We need the striker that ends a robot's swing if its control fails. It turns with the swing reducer's flange and hits a soft steel pin on the fixed base.

Datum: the swing axis and the flange's underside. That underside is a ring from 190 to 250 mm radius. At 222 mm radius it has three M12 threads at -18°, 0° and 18°, and two 12 mm dowel holes at ±36°. A fixed body of 190 mm radius stands inside the ring. The pin is 36 mm thick, stands at 290 mm radius, and ends 2 mm below the flange. It slides 50 mm sideways each way from its middle before it stops. The striker must pass 180° from either side and be stopped within about 3° after that.

The blow is estimated at 90 kN on the pin, at about 292 mm radius. Air with coolant mist and iron dust. 200 a year.

The pin's travel sets the nose. With a 40 mm nose the pin has moved 20 + 18 = 38 mm at 180°, and the remaining 12 mm at 290 mm radius are 2.4° of overrun.

A flat plate under the flange does the job, so I cut it by laser from 12.7 mm plate. It overlaps the pin's end by about 10 mm. The nose reaches out to 329 mm, past the pin, and flares through 20 mm fillets into a curved foot. Just inside the fillet, 24 mm from the blow and 47 mm wide, bending is 90,000 x 24 / (12.7 x 47² / 6) = 460 MPa. Mild steel would yield there, so I use wear steel of 450 HB.

The foot spreads to all five holes, and its inner edge stays 5 mm off the fixed body. Two reamed holes take dowels, so the blow doesn't rest on the friction of three screws alone. Both rims are chamfered by 0.5 mm, and the plate is powder-coated, with the five holes, the face that lies on the flange and the screw heads' three seats on the lower face masked: the coat would keep the dowels out and settle under the screws.

The part in CadQuery (millimetres):

```python
"""Stop dog, its nose along +x from the swing axis. z = 0 is its lower face; the upper one, at z = 12.7, lies against the flange's underside."""

from math import cos, radians, sin
import cadquery as cq

BREAK = 0.5
CLEARANCE = {3: 3.4, 4: 4.5, 5: 5.5, 6: 6.6, 8: 9, 10: 11, 12: 13.5, 16: 17.5}


def polar(r, angle):
    return r * cos(radians(angle)), r * sin(radians(angle))


DOG_T, DOG_W, DOG_TIP = 12.7, 40, 329
DOG_SCREWS = [polar(222, a) for a in (-18, 0, 18)]
DOG_DOWELS = [polar(444 / 2, a) for a in (-36, 36)]  # a round dowel takes the blow, and a diamond pin keeps the dog from turning about it


def dog_outline():
    """The outline's corners, anticlockwise: (x, y, radius)."""
    half = [(DOG_TIP, DOG_W / 2, 8), (268, DOG_W / 2, 20), (250, 50, 40), (232, 98, 60), (190, 163, 12), (150, 138, 8), (176, 92, 60), (195, 40, 60)]
    return [(x, -y, r) for x, y, r in half[::-1]] + half


part = cq.Workplane("XY").polyline([(x, y) for x, y, _ in dog_outline()]).close().extrude(DOG_T)
for x, y, r in dog_outline():
    part = part.edges(cq.selectors.NearestToPointSelector((x, y, DOG_T / 2))).fillet(r)

part = part.faces("<Z or >Z").edges().chamfer(BREAK)

part = (
    part.faces(">Z").workplane(origin=(0, 0, DOG_T))
    .pushPoints(DOG_SCREWS).hole(CLEARANCE[12])
    .faces(">Z").workplane(origin=(0, 0, DOG_T))
    .pushPoints(DOG_DOWELS).hole(12)
)

result = part
```
